Please design an ER20 collet, DIN 6499 form, 31.5 mm long, that grips a 10 mm h9 shank and keeps 80 bar coolant from leaking past it. The shank passes right through; coolant arrives at the tail.

All positions are behind the collet's face. The socket has 8° a side and is 20 mm across at its mouth, at 11.2 mm, with a 0.3 mm lead-in. The nut's seat, 30° a side, is 16.5 mm across at 0.4 mm and 19.7 mm at 3.2 mm. To pull the collet out, the nut has a lip from 5.4 to 6.4 mm that reaches in to 9.5 mm from the axis on one side. The collet is tilted in past this lip, through a 20.95 mm hole.

The nut pushes with up to 29 kN, and the cutter adds 1,500 N sideways, 30 mm ahead of the face. We make 3,000 a year.

A collet has to be springy, yet here no slit may lead from the tail to the air. Eight slits from each end, in turn, make it a zigzag spring ring. Those from the tail end 13.5 mm behind the face, 2 mm inside the socket's lead-in. Those from the face end at 29 mm, leaving 2 mm of unbroken cone before the tail's chamfer. Socket and shank close the rest, as long as the shank is of nominal size.

The head is 21 mm across and 4.8 mm long. Behind it a groove 2.8 mm wide and 17.4 mm across takes the 1 mm lip, with 0.6 mm free in front and 1.2 mm behind.

It is turned from wear steel already at 450 HB, since hardening a slit part would distort it. Cones and bore are ground while the piece is solid and round. The 0.5 mm slits are sawn last, so each ends in the saw's arc.

The part in CadQuery (millimetres):

```python
"""Collet."""

from math import radians, sqrt, tan
import cadquery as cq

LEAD_IN = 0.3
SOCKET_D, SOCKET_ANGLE = 20, 8
COLLET_D, COLLET_L, COLLET_BORE, COLLET_GAUGE = 21, 31.5, 10, 11.2
HEAD_L, HEAD_CONE_L, HEAD_ANGLE = 4.8, 4.3, 30
GROOVE_D, GROOVE_W, TAIL_CHAMFER = 17.4, 2.8, 0.5
SLITS, SLIT_W = 8, 0.5  # from each end
SEAL_LAND = 2  # unbroken cone, inside the socket, beyond the end of each slit
SAW_D, SAW_OFFSET = 40, 22  # the arc in which a slit ends
SOCKET_SLOPE, HEAD_SLOPE = tan(radians(SOCKET_ANGLE)), tan(radians(HEAD_ANGLE))


def cone_r(z):
    """Radius of the collet's 8 degree cone."""
    return SOCKET_D / 2 + (z + COLLET_GAUGE) * SOCKET_SLOPE


def head_r(z):
    """Radius of the collet's 30 degree head, and of its seat in the nut."""
    return COLLET_D / 2 - (z + HEAD_CONE_L) * HEAD_SLOPE


def saw_centre(z, way):
    """Where the saw stops, going that way, for a slit that ends at z on the collet's cone."""
    return z - way * sqrt((SAW_D / 2) ** 2 - (SAW_OFFSET - cone_r(z)) ** 2)


FACE_SLIT_END = saw_centre(TAIL_CHAMFER + SEAL_LAND - COLLET_L, -1)
TAIL_SLIT_END = saw_centre(-COLLET_GAUGE - LEAD_IN - SEAL_LAND, 1)

bore, shoulder, tail = COLLET_BORE / 2, -HEAD_L - GROOVE_W, TAIL_CHAMFER - COLLET_L

# Head, extraction groove and seating cone
collet = (
    cq.Workplane("XZ")
    .polyline([
        (bore, -LEAD_IN), (bore + LEAD_IN, 0), (head_r(0), 0),
        (COLLET_D / 2, -HEAD_CONE_L), (COLLET_D / 2, -HEAD_L),
        (GROOVE_D / 2, -HEAD_L), (GROOVE_D / 2, shoulder), (cone_r(shoulder), shoulder),
        (cone_r(tail), tail), (cone_r(tail) - TAIL_CHAMFER, -COLLET_L), (bore, -COLLET_L),
    ])
    .close()
    .revolve(360, (0, 0, 0), (0, 1, 0))
)

# Slits from the face and from the tail in turn make it a zigzag spring
for start, end, angle in ((0, FACE_SLIT_END, 0), (-COLLET_L, TAIL_SLIT_END, 180 / SLITS)):
    slit = (
        cq.Workplane("XZ")
        .center(SAW_OFFSET, start)
        .slot2D(2 * abs(end - start) + SAW_D, SAW_D, 90)
        .extrude(SLIT_W / 2, both=True)
    )
    for i in range(SLITS):
        collet = collet.cut(slit.rotate((0, 0, 0), (0, 0, 1), angle + i * 360 / SLITS))

result = collet
```
